The key of a handcuff needs a centre to turn on at the bottom of its keyhole. Please design that post.

Datum is the inner face of the rear cover, on the key's axis. The cover is 2 mm thick, hardened, with a 2.4 mm hole. The front cover's inner face is 4.4 mm above the datum and its outer face 6.4 mm; its keyhole guides the barrel there.

The key has a 3.7 mm barrel with a 2 mm bore, 6.5 mm deep. Its bit runs 3.7 mm up from the barrel's end and must turn between the covers without rubbing on either. Turning a dry lock may take 0.3 N m, with the bit pushing at 4 mm radius.

Behind the rear cover nothing may stand out more than 1 mm. The post must not loosen or turn out. It sees rain and sweat, and we need 100,000 a year.

The keyhole already guides the barrel at the top, so the post need only guide it at the bottom. It is 1.8 mm across at its foot, 0.1 mm clear all round in the bore, and tapers to 1.3 mm, so the two bearings don't fight. The rounded tip finds the bore easily and ends 6 mm above the datum, 0.4 mm below the outer face, where the keyhole shields it.

A collar 3.4 mm across and 0.3 mm high does two things. It seats the post on the cover, and it carries the end of the barrel, so the bit runs from 0.3 to 4.0 mm in the 4.4 mm gap and touches neither cover.

Below, a 2.2 mm tail passes through the cover and is staked into a head only 0.6 mm high. Stainless 304 wire, cold headed, is soft enough to stake and needs no plating.

CAD program (CadQuery, mm):

```python
"""Key post. The key's lower bearing, tapered so that the barrel bears only at its foot. Its tail is staked over the rear cover.

z = 0 is halfway between the covers; the datum, the rear cover's inner face, is at z = -2.2.
"""

import math

import cadquery as cq

CHEEK_T, SPACER_T = 2, 2.2
FACE_Z = SPACER_T + CHEEK_T
PIN_EDGE = 0.3
POST_D = 1.8
POST_TIP_D = 1.3
POST_L = 6
POST_TAIL_D, COLLAR_D, COLLAR_H, POST_HEAD_H = 2.2, 3.4, 0.3, 0.6

# the domed head: a sphere centred on the z axis
HEAD_Z = -FACE_Z - POST_HEAD_H
DOME_H = POST_HEAD_H - PIN_EDGE
DOME_R = ((COLLAR_D / 2) ** 2 + DOME_H**2) / (2 * DOME_H)
half_angle = math.asin(COLLAR_D / 2 / DOME_R) / 2
dome_mid = (DOME_R * math.sin(half_angle), HEAD_Z + DOME_R * (1 - math.cos(half_angle)))

post = (
    cq.Workplane("XZ")
    .moveTo(0, HEAD_Z)
    .threePointArc(dome_mid, (COLLAR_D / 2, -FACE_Z - PIN_EDGE))
    .lineTo(COLLAR_D / 2, -FACE_Z)
    .lineTo(POST_TAIL_D / 2, -FACE_Z)
    .lineTo(POST_TAIL_D / 2, -SPACER_T)
    .lineTo(COLLAR_D / 2, -SPACER_T)
    .lineTo(COLLAR_D / 2, COLLAR_H - SPACER_T)
    .lineTo(POST_D / 2, COLLAR_H - SPACER_T)
    .lineTo(POST_TIP_D / 2, POST_L - SPACER_T)
    .lineTo(0, POST_L - SPACER_T)
    .close()
    .revolve(360, (0, 0, 0), (0, 1, 0))
    .faces(">Z")
    .edges()
    .fillet(POST_TIP_D / 3)
)

result = post
```
